- Hangs from the rear edge of a transformer tank's steel cover. It sheds rain past the cover's gasket and hides the bolts under the tank's rim.
- Datum: the cover's underside, at its rear edge.
- The rim's edge lies 7 mm inside the cover's edge. The cover can shift 2 mm on its bolts in any direction. It rests on a 5 mm high stop bar, which runs along the rim, flush with the rim's edge.
- The bolt heads hang under the rim; their lowest point is 26 mm below the datum. They are turned from below.
- Similar parts hang at the cover's two sides, with their inner faces 1,644 mm apart.
- No load but its own weight and handling.
- Outdoors in rain and frost, −25 to 40 °C.
- 300 a year.

A plain strip is enough here, so it is S235, 36 × 4 mm, cut square from 4 mm sheet, as flat bar isn't stocked in this width, and welded under the cover's edge. Bare, it would rust in the rain, so it is painted together with the cover after welding.

The height comes from the bolts. Their heads end 26 mm below the cover, and 36 mm hides them from the side with 10 mm to spare. The lower edge also lets rain drip off well below the gasket. The underside stays open for a socket.

The thickness is limited by the rim. Of the 7 mm between the edges of rim and cover, the strip takes 4. The 3 mm left are more than the 2 mm by which the cover can shift, so the cover still goes on when it sits off centre. A 6 mm bar would leave 1 mm and could foul the rim. For the same reason the strip is welded to the cover from outside only: a fillet inside, with a leg of more than 1 mm, could strike the rim's stop bar.

At 1,644 mm long it closes the whole gap between the side strips, and the corners can be welded shut.

CAD program (OpenSCAD, mm):

```openscad
// Rear skirt.

$fn = 96;

TANK_L = 1550;
COVER_OVER = 51;
SKIRT_H = 36;
SKIRT_T = 4;
COVER_L = TANK_L + 2 * COVER_OVER;

skirt_l = COVER_L - 2 * SKIRT_T;

module skirt() {
    translate([-skirt_l / 2, -SKIRT_T, -SKIRT_H])
        cube([skirt_l, SKIRT_T, SKIRT_H]);
}

skirt();
```
